- Four of these carry a burette drive above the sheet-metal deck of a bench titrator.
- Datum: the deck's upper face. The deck is 2 mm thick. The underside of the drive's 4 mm top plate lies 115 mm above it.
- Both sheets have 4.5 mm holes at the corners of a 92 x 128 mm rectangle, one pillar to each corner.
- The drive and burette weigh about 20 N. The piston's thrust closes within the drive and doesn't reach the pillars.
- The user tightens the burette with 1 N m about a vertical axis.
- Dry interior, 5 to 40 °C.
- 6,000 a year.

The pillar is a spacer with a thread at each end, so I saw it from 10 mm aluminium bar and need no lathe profile. The length is 115 mm. Each end is drilled 13 mm deep and tapped M4 for 10 mm, which suits ordinary screws through the 4.5 mm holes.

The 1 N m is shared by four pillars about 79 mm from their common centre: 1,000 / (4 x 79) = 3.2 N sideways on each. With both ends held, the bending moment at the thread is 3.2 x 57.5 = 184 N mm. The tapped section has a modulus of 96 mm³, so the stress is 1.9 MPa. Strength doesn't set the diameter. What does is the end face, which leaves a ring almost 3 mm wide round the plate's hole to stand on. Tumbling takes off the saw burrs, so the ends sit flat.

The model, in CadQuery:

```python
"""Pillar."""

import cadquery as cq

SHEET = 2
CHASSIS_Z = 11
DECK = CHASSIS_Z + SHEET
TOP_Z = 128
PILLAR_H = TOP_Z - DECK

d = 10
length = PILLAR_H

# Each end has a hole threaded to 10 and drilled to 13
result = (
    cq.Workplane("XY")
    .circle(d / 2)
    .extrude(length)
    .faces("<Z")
    .workplane()
    .cboreHole(3.3, 4, 10, 13)
    .faces(">Z")
    .workplane()
    .cboreHole(3.3, 4, 10, 13)
)
```
